The lower grip of a garlic press is a tube with a 17 mm bore, carried on a flat tang from the press's body. This part closes the tube's front end round the tang. The datum is the centre of its front face, with the tube's axis running backward.

- The tang is two 2 mm strips laid together and welded all round their edges, 13 mm high and 4 mm thick in all, centred on the axis. It stays parallel for 2 mm behind the face, then slants to one side, no wider than before; the part must thread over it.
- The body's shoulders bear on the front face.
- A 200 N squeeze acts 48.5 mm behind the face, and the part shares the resulting 9.7 N·m with the tang's far end.
- No dishwater may enter the tube, and no sharp edge may face the hand.
- 200,000 a year.

A flat disc would close the tube but hold it only by its edge. I draw a cup 5 mm deep from 0.8 mm 304 stainless, so that a straight skirt 3.8 mm long sits in the bore and passes the grip's moment on. At 17.04 mm across it is 0.04 mm tight and stays put for welding.

The front edge is rounded to 1.2 mm and stands that far out of the tube. The rim weld then runs on the straight skirt, and the hand meets a round edge.

The slot is 13.15 × 4.15 mm, giving the tang 0.15 mm of play. Its corners lie 6.9 mm from the centre, inside the flat's 7.3 mm radius, so it can be punched cleanly after drawing.

Welds round the slot, across the strips' seam, and round the rim seal the tube; the weld round the strips' own edges keeps water from creeping in between them. The notches of the welds at slot and rim are the weak spot under a hard squeeze and need a test.

The part in OpenSCAD (millimetres):

```openscad
// Frame cap.

$fn = 96;

FRAME_T = 2;
TUBE_D = 18;
TUBE_WALL = 0.5;
BORE = TUBE_D - 2 * TUBE_WALL;
CAP_T = 0.8;
CAP_H = 5;
CAP_OUT = 1.2; // the cap's round edge stands out of the tube, so that the rim is welded to the straight skirt
CAP_R = CAP_OUT - CAP_T; // inside, restruck
CAP_FIT = 0.04; // tight in the tube's sized mouth
CAP_D = BORE + CAP_FIT;
TANG_W = 13; // its slot stays in the flat of the cap
SLOT_PLAY = 0.15; // of the tang in its slot

eps = 0.01;

// Half the section of a round solid from z = 0 to z = h, its lower edge rounded.
module rounded_half(r, h, fillet) {
    steps = $fn / 4;
    polygon(concat(
        [[0, h], [0, 0]],
        [for (i = [0 : steps])
            let (a = -90 + 90 * i / steps)
            [r - fillet + fillet * cos(a), fillet + fillet * sin(a)]],
        [[r, h]]
    ));
}

// The drawn cup, before its slot is punched: its face on z = 0, its skirt toward +z.
module cup() {
    r = CAP_D / 2;
    t = CAP_T;
    rotate_extrude()
        difference() {
            rounded_half(r, CAP_H, CAP_OUT);
            // inside
            translate([-eps, t])
                square([2 * eps, CAP_H - t + eps]);
            translate([0, t])
                rounded_half(r - t, CAP_H - t + eps, CAP_R);
        }
}

tang_t = 2 * FRAME_T;

module slot() {
    translate([0, 0, CAP_H / 2])
        cube([TANG_W + SLOT_PLAY, tang_t + SLOT_PLAY, CAP_H + 2 * eps], center = true);
}

module cap() {
    difference() {
        cup();
        slot();
    }
}

cap();
```
